We need 12 identical rails a year for a pipe crawler's welded frame. Two lie side by side in each of two layers; the lower pair stands on the legs, the upper carries the body.

Datum: middle of the rail's length, on its centreline; rearward and outboard are positive.
- Cross tubes, 50 wide and 15 high, butt on the inboard side at ±268 mm. A bar 50 × 8 joins the lower pair at +20.
- M8 body screws pass vertically at −110, 0 and +110, 3.5 mm inboard, in welded steel sleeves 12 mm outside.
- Legs, 40 wide and 6 thick, meet the underside at ±150 and ±266, centred 2 mm outboard.
- On top: a 6 mm tab at −230, 7.5 outboard, and a 5 mm plate from +192 to +288, 9.5 outboard.

Worst load: 700 N down at the middle. The frame works in sewage.

The rail is a beam between the inner legs, 300 mm apart, and a flat seat for everything welded to it. I saw it from S235 box tube, 50 × 15 × 2 mm, which welds readily and needs no tooling.

The 3 mm corners leave 44 mm of flat, so the 40 mm legs, set 2 mm outboard, just stay on it. The 15 mm height matches the cross tubes. At 586 mm long, the rail ends flush with their outer edges.

The load gives 700 × 300 / 4 = 52,500 N mm. At the middle sleeve hole about 870 mm³ of section modulus is left, so the stress is 60 MPa, far below the steel's 235.

Three 12.1 mm holes go through both walls for the sleeves, which keep the screws from crushing the tube. Their 1 mm chamfers take welds that are dressed flush. The ends stay open, and the frame is painted after welding. Paint doesn't reach the inside, where sewage would rust the bare 2 mm wall, so I have cavity wax sprayed in from both ends after painting, and renewed as it wears.

CAD program (CadQuery, mm):

```python
"""Rail."""

import cadquery as cq

RAIL_W, RAIL_H, RAIL_L, RAIL_X, TUBE_WALL, TUBE_R = 50, 15, 586, 58, 2, 3
RAIL_SLEEVE = (12, 1.5)
SLEEVE_PLAY = 0.1
WELD_CHAMFER = 1
BODY_BOLT_X, BODY_BOLT_YS = 54.5, (-110, 0, 110)


def rounded_bar(width, height, radius):
    return cq.Workplane("XY").box(width, RAIL_L, height).edges("|Y").fillet(radius)


def sleeve_holes(tube, sleeve, spots):
    """Through both walls of a flat tube, chamfered for welds that are dressed flush."""
    return (
        tube.faces(">Z")
        .workplane(origin=(0, 0, 0))
        .pushPoints(spots)
        .hole(sleeve[0] + SLEEVE_PLAY)
        .faces(">Z or <Z")
        .edges("%CIRCLE")
        .chamfer(WELD_CHAMFER)
    )


RAIL_HOLES = [(BODY_BOLT_X - RAIL_X, y) for y in BODY_BOLT_YS]

# cavity wax goes in by the open ends, after painting
rail = rounded_bar(RAIL_W, RAIL_H, TUBE_R).cut(
    rounded_bar(RAIL_W - 2 * TUBE_WALL, RAIL_H - 2 * TUBE_WALL, TUBE_R - TUBE_WALL)
)
rail = sleeve_holes(rail, RAIL_SLEEVE, RAIL_HOLES)

result = rail
```
